Datum: elbow axis, x outward, heights from the ground.
- Carries one rotor of a folding quadcopter and is its landing leg. Two left and two right per aircraft, 400,000 a year; the shop's moulds have no side slides.
- Turns on a post, 6.0 across at 26.1 and 5.8 at 34.8, above an 8 mm collar. The body's wall stands 10 from the axis.
- Stops: body ribs 1.2 thick, from a floor at 23.7 up to 25.5, 25° off the line straight behind the arm at each end of the swing.
- A 4 mm ball at x = 6.3, pressed down by 10 to 16 N, must stay in when the arm is off.
- Motor 10 × 20, upright at x = 37.45, top 29.5, cooled by air leaving below; foam pad 9.4 × 7.2 × 1.5 beneath.
- Lid meets it at 31; screws at x = 24.3 and (55.3, ±10.5).
- Lamp dome, 15.6 × 17 from x = 45.7; lugs with 1.3 holes at (48.5, ±10.1), underside 21.
- Thrust 0.8 N at x = 49. Folded rotor axes come within 29.8.

Left and right arms would normally need two moulds. Here everything lies symmetrically about the arm's middle plane, and the body carries the handed stops, so one shape serves all four places.

Beam, round pod and hollow foot are one ABS moulding with 1.1 mm walls, open at the top. A pod 29.4 mm across leaves 0.4 between folded neighbours at their closest. The hub has a sleeve 7.7 mm long with 0.2 of play on the post. Beside it a 4.15 mm tube guides the ball, and a 3.7 mm mouth keeps it in. A 4 mm peg behind the sleeve reaches down to 24, so it overlaps the stop ribs by 1.5 mm.

Four ribs in the foot grip the last 4 mm of the motor with 0.08 of interference. Above that they stand clear, so the lid can centre the motor's nose. Four curved slots round the pad let the air out. The dome's window is 0.1 wider all round, and two 1.2 mm pegs take its lugs.

The part in CadQuery (millimetres):

```python
"""Arm."""

import math
import cadquery as cq

FOOT_END = 1.5
BELLY = 14
ARM_LOW = 26.2
SEAM = 31  # shells and arms both part here
ARM_WALL = 1.1
THIN_WALL = 1.0
DRAFT = 0.7
SCREW_WELL = 3.0
SCREW_CLEAR = 1.5
SPIGOT_D = 3
SPIGOT = 0.8
ARM_SPIGOT_PLAY = 0.2
POST_D = 6
POST_PLAY = 0.2
SLEEVE_TOP = 33.9
PEG_AT, PEG_D, PEG_END, PEG_ROOT = 6.2, 4, 24, 29
BALL_AT, BALL_D, BALL_PLAY, BALL_MOUTH = 6.3, 4, 0.15, 3.7  # the mouth keeps the ball in its arm
ARM_LENGTH = 49
HUB_R, ARM_TAPER, BEAM_LENGTH = 9.6, -2, 42
BEAM_LOW_EDGE = [(0, SEAM), (0.2, 27.3), (1.3, ARM_LOW)]
POD_R, BOWL_R, BOWL_CENTRE = 14.7, 14.6, 26.7
FOOT_TIP, FOOT_ROOT, FOOT_LEAN, FOOT_BLEND = (6.7, 6.2), (8.7, 7.9), 1.3, 2.5
FOOT_VENTS = (5.15, 4.6)
FOOT_VENT_W = 0.7
RIDGE_FROM, RIDGE_TO, RIDGE_W, RIDGE_H = 9, 22, 2.6, 0.5
ARM_SCREW, POD_SCREWS = (24.3, 0), [(55.3, 10.5), (55.3, -10.5)]
ARM_SCREW_SEAT, POD_SCREW_SEAT = 28.8, 25.9
ARM_SCREWS = [(ARM_SCREW, ARM_SCREW_SEAT), *((at, POD_SCREW_SEAT) for at in POD_SCREWS)]
POD_SLOT_AT, POD_SLOT_ANGLES = 12.8, (107, 136)
FOOT_SLIT = (31, 5.9)
DOME_OUTLINE = [(61.3, 3.2, 7.5), (56.6, 7.9, 8), (45.7, 8.5, 5)]
DOME_TOP = 22
DOME_PEG = (48.5, 10.1)
DOME_PEG_HOLE = 1.3
LIGHT_BOARD_T = 0.8
MODULE = 0.3
PINION_TEETH = 11
GEAR_TEETH = 66
MOTOR_AT = ARM_LENGTH - MODULE * (PINION_TEETH + GEAR_TEETH) / 2
POD, MOTOR = (ARM_LENGTH, 0), (MOTOR_AT, 0)
MOTOR_D = 10
MOTOR_LENGTH = 20
MOTOR_FACE = 29.5
MOTOR_GRIP = 4
MOTOR_PRESS = 0.08


def tan(degrees):
    return math.tan(math.radians(degrees))


def polar(radius, degrees, centre=(0, 0)):
    return centre[0] + radius * math.cos(math.radians(degrees)), centre[1] + radius * math.sin(math.radians(degrees))


def pair(x, y):
    return [(x, y), (x, -y)]


def moved_in(corners, inset):
    """Anticlockwise corners (u, v) with every side moved inward."""
    moved = []
    for a, b, c in zip([corners[-1], *corners], corners, [*corners[1:], corners[0]]):
        here = cq.Vector(*b)
        p, q = (here - cq.Vector(*a)).normalized(), (cq.Vector(*c) - here).normalized()
        here += cq.Vector(-p.y - q.y, p.x + q.x) * (inset / (1 + p.dot(q)))
        moved.append((here.x, here.y))
    return moved


def lever(inset, z):
    """The outline of a bar along +x with a round end about the origin."""
    radius, end = HUB_R - inset, BEAM_LENGTH - inset
    side, far = polar(radius, 90 + ARM_TAPER), radius / math.cos(math.radians(ARM_TAPER)) + end * tan(ARM_TAPER)
    return (
        cq.Workplane(origin=(0, 0, z))
        .moveTo(*side)
        .threePointArc((-radius, 0), (side[0], -side[1]))
        .lineTo(end, -far)
        .lineTo(end, far)
        .close()
        .val()
    )


def turned(points, at=(0, 0)):
    """A half section (r, z) turned about an upright axis."""
    return cq.Workplane("XZ", origin=(*at, 0)).polyline(points).close().revolve(360, (0, 0, 0), (0, 1, 0))


def pin(at, z0, z1, d):
    return cq.Solid.makeCylinder(d / 2, abs(z1 - z0), cq.Vector(*at, min(z0, z1)))


def boss(at, z0, z1, d):
    """A drafted boss or core pin that grows from z0 and is d across at its free end z1."""
    return cq.Solid.makeCone(d / 2 + abs(z1 - z0) * tan(DRAFT), d / 2, abs(z1 - z0), cq.Vector(*at, z0), cq.Vector(0, 0, z1 - z0))


def block(at, angle, length, width, z0, z1):
    """A block of this length and width at z0, narrowing toward z1 by the draft."""
    return (
        cq.Workplane(origin=(*at, z0))
        .transformed(rotate=(0, 0, angle))
        .rect(length, width)
        .extrude(z1 - z0, taper=DRAFT)
    )


def rib(a, b, z0, z1, thickness=THIN_WALL):
    """A drafted rib from a to b that grows from z0 to its free edge z1."""
    dx, dy = b[0] - a[0], b[1] - a[1]
    spread = 2 * abs(z1 - z0) * tan(DRAFT)
    middle = ((a[0] + b[0]) / 2, (a[1] + b[1]) / 2)
    return block(middle, math.degrees(math.atan2(dy, dx)), math.hypot(dx, dy) + spread, thickness + spread, z0, z1)


def spigot_seat(at, seat, play):
    """Lead-in socket for the boss of the other half, with the screw's way through."""
    socket = cq.Solid.makeCone((SPIGOT_D + play) / 2, (SPIGOT_D + play) / 2 + 0.2, 2 * SPIGOT, cq.Vector(*at, SEAM - SPIGOT))
    return [socket, boss(at, SEAM, seat - 0.2, SCREW_CLEAR)]


def post_radius(z):
    return POST_D / 2 - (z - ARM_LOW) * tan(DRAFT)


def beam(inset):
    """The hub and beam; with an inset, the room inside them, open past the seam."""
    levels = moved_in([*BEAM_LOW_EDGE, (99, ARM_LOW), (99, SEAM)], inset)[:-2]
    levels[0] = (levels[0][0], SEAM + bool(inset))
    return cq.Solid.makeLoft([lever(step, z) for step, z in levels], True)


def bowl(inset):
    radius, top = BOWL_R - inset, SEAM + bool(inset)
    lean = math.degrees(math.atan((POD_R - BOWL_R) / (SEAM - BOWL_CENTRE)))
    equator, rim = polar(radius, -lean, (0, BOWL_CENTRE)), (POD_R - inset + (top - SEAM) * tan(lean), top)
    return (
        cq.Workplane("XZ", origin=(*POD, 0))
        .moveTo(0, BOWL_CENTRE - radius)
        .threePointArc(polar(radius, -45, (0, BOWL_CENTRE)), equator)
        .lineTo(*rim)
        .lineTo(0, top)
        .close()
        .revolve(360, (0, 0, 0), (0, 1, 0))
    )


def foot(inset):
    """The oval, tapering leg that holds the motor."""
    def ring(z):
        part = (z - FOOT_END) / (SEAM - FOOT_END)
        a, b = (tip + (root - tip) * part - inset for tip, root in zip(FOOT_TIP, FOOT_ROOT))
        return cq.Workplane(origin=(MOTOR_AT - FOOT_LEAN * part, 0, z)).ellipse(a, b).val()
    return cq.Solid.makeLoft([ring(FOOT_END + inset), ring(SEAM + bool(inset))], True)


def in_crease(edge):
    """Whether this edge lies where the foot meets the bowl."""
    centre = edge.Center()
    return (
        edge.geomType() == "BSPLINE"
        and BELLY - 3 < centre.z < SEAM - 0.5
        and MOTOR_AT - 2 < centre.x
        and edge.BoundingBox().ylen > 0.1
    )


def arm_body(inset=0):
    pod = bowl(inset).union(foot(inset))
    if not inset:
        pod = pod.edges().filter(in_crease).fillet(FOOT_BLEND)
    return pod.union(beam(inset))


def arm_wells():
    return [boss(at, BELLY, seat, SCREW_WELL - 0.15) for at, seat in ARM_SCREWS]


def dome_prism(play):
    top = DOME_TOP + 1
    corners = [(x, y) for x, y, _ in DOME_OUTLINE]
    corners += [(x, -y) for x, y in reversed(corners)]
    face = cq.Face.makeFromWires(cq.Wire.makePolygon([cq.Vector(x, y, top) for x, y in corners], close=True))
    for x, _, radius in DOME_OUTLINE:
        face = face.fillet2D(radius, [v for v in face.Vertices() if abs(v.X - x) < 1e-4])
    return (
        cq.Workplane(obj=face.outerWire())
        .toPending()
        .offset2D(play)
        .extrude(BOWL_CENTRE - BOWL_R - 1 - top, taper=1)
    )


def foot_vent(quarter):
    """One of the four curved slots round the pad."""
    angles = [math.radians(90 * quarter + d) for d in (14, 45, 76)]
    start, middle, end = [(MOTOR_AT + FOOT_VENTS[0] * math.cos(a), FOOT_VENTS[1] * math.sin(a)) for a in angles]
    return (
        cq.Workplane()
        .moveTo(*start)
        .threePointArc(middle, end)
        .offset2D(FOOT_VENT_W / 2)
        .extrude(FOOT_END + ARM_WALL + 0.6)
    )


def pod_slots():
    return [block(polar(POD_SLOT_AT, side * a, POD), side * a, 1.3, 1.4, BOWL_CENTRE - 1, BELLY + 3) for a in POD_SLOT_ANGLES for side in (1, -1)]


def foot_slits():
    return [block((x, y), math.copysign(45, y), 1.9, 1.2, BELLY + 3, ARM_LOW + ARM_WALL + 0.4) for x, y in pair(*FOOT_SLIT)]


def ball_bore():
    """The detent's tube, with a lead-in above and a narrow mouth below."""
    bore, mouth = (BALL_D + BALL_PLAY) / 2, BALL_MOUTH / 2
    return turned([(0, ARM_LOW - 0.5), (mouth - 0.5 * tan(20), ARM_LOW - 0.5), (bore, ARM_LOW + (bore - mouth) / tan(20)), (bore + 0.06, SLEEVE_TOP - 0.3), (bore + 0.4, SLEEVE_TOP + 0.1), (0, SLEEVE_TOP + 0.1)], (BALL_AT, 0))


def sleeve_bore():
    low, top = (post_radius(z) + POST_PLAY / 2 for z in (ARM_LOW + 0.4, SLEEVE_TOP + 0.1))
    return turned([(0, ARM_LOW - 0.1), (low + 0.4, ARM_LOW - 0.1), (low, ARM_LOW + 0.4), (top, SLEEVE_TOP + 0.1), (0, SLEEVE_TOP + 0.1)])


def cut_all(body, tools):
    for tool in tools:
        body = body.cut(tool)
    return body


def join_all(body, parts):
    for part in parts:
        body = body.union(part)
    return body


floor, motor_low, grip = ARM_LOW + ARM_WALL / 2, MOTOR_FACE - MOTOR_LENGTH, (MOTOR_D - MOTOR_PRESS) / 2

room = arm_body(ARM_WALL)
room = cut_all(room, [boss(ARM_SCREW, floor, SEAM, SCREW_WELL + 1.8), *(boss(at, BELLY, SEAM, SCREW_WELL + 1.7) for at in POD_SCREWS)])
room = cut_all(room, [boss(at, BELLY, DOME_TOP - THIN_WALL, 2.4) for at in pair(*DOME_PEG)])
# The stop peg's root, from the sleeve to the hub's wall
room = room.cut(rib((-POST_D / 2, 0), (-HUB_R, 0), floor, PEG_ROOT, PEG_D + 0.1))
# Motor socket: four ribs with a step, which grip its tail and let its nose follow the cover's collar
for angle, reach, top in ((0, 7.3, 19), (90, 9, 25), (180, 10, 25), (270, 9, 25)):
    room = room.cut(rib(polar(3.4, angle, MOTOR), polar(reach, angle, MOTOR), FOOT_END, top, 0.9))

arm = arm_body().cut(room)
free = MOTOR_D / 2 + 0.2
arm = arm.cut(turned([(0, motor_low), (grip, motor_low), (grip, motor_low + MOTOR_GRIP), (free - 0.1, motor_low + MOTOR_GRIP + 1), (free, 24), (free + 0.6, 25.2), (0, 25.2)], MOTOR))
# Ridge along the underside
ridge = [
    cq.Workplane("YZ", origin=(x, 0, 0)).moveTo(-w, floor).threePointArc((0, ARM_LOW - h), (w, floor)).close().val()
    for x, w, h in ((RIDGE_FROM + 1.5, RIDGE_W * 0.65, RIDGE_H), (RIDGE_FROM + 7, RIDGE_W * 0.65, RIDGE_H), (RIDGE_TO, RIDGE_W * 0.35, -0.05))
]
arm = arm.union(cq.Solid.makeLoft(ridge, True))
# Sleeve, detent tube and stop peg
arm = join_all(arm, [boss((0, 0), floor, SLEEVE_TOP, POST_D + 2), boss((BALL_AT, 0), floor, SLEEVE_TOP, BALL_D + 2.2), boss((-PEG_AT, 0), floor, PEG_END, PEG_D)])
arm = cut_all(arm, [sleeve_bore(), ball_bore(), pin((-PEG_AT, 0), PEG_END + THIN_WALL, SEAM, PEG_D - 2.2)])
# Screws, dome window and its pegs
arm = cut_all(arm, [*arm_wells(), *(tool for at, seat in ARM_SCREWS for tool in spigot_seat(at, seat, ARM_SPIGOT_PLAY))])
arm = arm.cut(dome_prism(0.1))
arm = join_all(arm, [pin(at, DOME_TOP - 1.5, DOME_TOP + LIGHT_BOARD_T + 0.4, DOME_PEG_HOLE - 0.1) for at in pair(*DOME_PEG)])
# Vents in the foot, and slots for a propeller guard
arm = cut_all(arm, [foot_vent(quarter) for quarter in range(4)])
arm = cut_all(arm, [*pod_slots(), *foot_slits()])

result = arm
```
